- Loose baffle in the cook chamber of a wood-fired smoker. It must send incoming smoke along beneath itself and let a little up near the fire, more farther on.
- Datum: chamber axis, and the chamber-side face of the fire wall.
- The chamber is a round shell, 299 mm inside radius. Nothing else is there to carry the plate.
- Smoke enters through the wall by a throat whose top edge is 115 mm below the axis.
- A second loose plate begins 497 mm from the wall, its underside 156 mm below the axis. Its first row has five 26 mm holes, 95 mm apart, 545 mm from the wall.
- Food grates hang 25 mm below the axis. Their two rails stay in: they are 535 mm apart and begin 114 mm from the wall, and the plate must rise between them.
- Fire-side heat, grease and soot; lifted out for cleaning with a gloved hand, so 15 kg at most.
- 300 a year.

The plate has to span the shell without supports, clear the throat and still lift out. I make it of 6 mm mild steel, laser-cut and bent once on the brake, and leave it bare because it sits above the fire's outlet under food.

At 510 mm wide, its straight edges rest on the shell 156 mm below the axis, level with the next plate. The first 190 mm slopes up by 50 mm, which puts its end 9 mm above the throat's top edge, so smoke goes underneath. The shell is wider up there, so the plate flares to 556 mm to follow it. Where the grate rails begin it is down to 528 mm, so it rises between them with about 4 mm a side.

Three rows of holes, 14, 18 and 22 mm, lead up to the neighbour's 26 mm. They keep its 95 mm spacing across and lie 98 mm apart. In the third row a 90 x 26 mm hand slot replaces the three middle holes. The plate weighs about 12 kg.

CAD program (CadQuery, mm):

```python
"""Heat plate.

z = 0 is the underside of its flat part, 156 mm below the chamber's axis.
y = 0 is 1 mm from the fire wall, and y runs away from the wall.
"""

import math

import cadquery as cq

PLATE = 6
BEND_R = 8  # inside radius on the brake
R = 305
CORNER_R = 6
HEAT_L, HEAT_W, HEAT_SLOPE, HEAT_FLARE = 495, 510, (190, 50), 556  # two plates of this length; the raised end follows the shell
HEAT_HOLES, HEAT_FIRST, HEAT_PITCH, HEAT_ACROSS = (14, 18, 22, 26, 30, 34, 38, 42), 250, (95, 98), 5
HAND_SLOT, HAND_ROWS = (90, 26), (2, 5)


def folded():
    """Sheet folded along x, with its raised end square to the slope."""
    angle = math.atan2(HEAT_SLOPE[1], HEAT_SLOPE[0])
    dy, dz = PLATE / 2 * math.sin(angle), PLATE / 2 * math.cos(angle)
    tip_z = PLATE / 2 + HEAT_SLOPE[1]
    miter = PLATE / 2 * math.tan(angle / 2)
    top, bottom = HEAT_SLOPE[0] + miter, HEAT_SLOPE[0] - miter
    return (
        cq.Workplane("YZ")
        .polyline([
            (-dy, tip_z - dz), (bottom, 0), (HEAT_L, 0),
            (HEAT_L, PLATE), (top, PLATE), (dy, tip_z + dz),
        ])
        .close()
        .extrude(R, both=True)
        .edges(cq.selectors.NearestToPointSelector((0, top, PLATE)))
        .fillet(BEND_R)
        .edges(cq.selectors.NearestToPointSelector((0, bottom, 0)))
        .fillet(BEND_R + PLATE)
    )


def heat_holes():
    """The rows of both plates. In one row of each, a hand slot takes the place of the middle holes."""
    holes = cq.Workplane("XY")
    for row, d in enumerate(HEAT_HOLES):
        centre = (0, HEAT_FIRST + row * HEAT_PITCH[1])
        count = 2 if row in HAND_ROWS else HEAT_ACROSS
        spacing = HEAT_PITCH[0] * (HEAT_ACROSS - 1) / (count - 1)
        holes = holes.add(
            cq.Workplane("XY").center(*centre).rarray(spacing, 1, count, 1).circle(d / 2).extrude(R, both=True)
        )
        if row in HAND_ROWS:
            holes = holes.add(cq.Workplane("XY").center(*centre).slot2D(*HAND_SLOT).extrude(R, both=True))
    return holes.combine()


def heat_outline(tip):
    half = [(HEAT_FLARE / 2, tip), (HEAT_W / 2, HEAT_SLOPE[0] - PLATE), (HEAT_W / 2, HEAT_L)]
    return (
        cq.Workplane("XY")
        .polyline(half + [(-x, y) for x, y in reversed(half)])
        .close()
        .extrude(R, both=True)
        .edges("|Z and >Y")
        .fillet(CORNER_R)
    )


result = folded().intersect(heat_outline(-1)).cut(heat_holes())
```
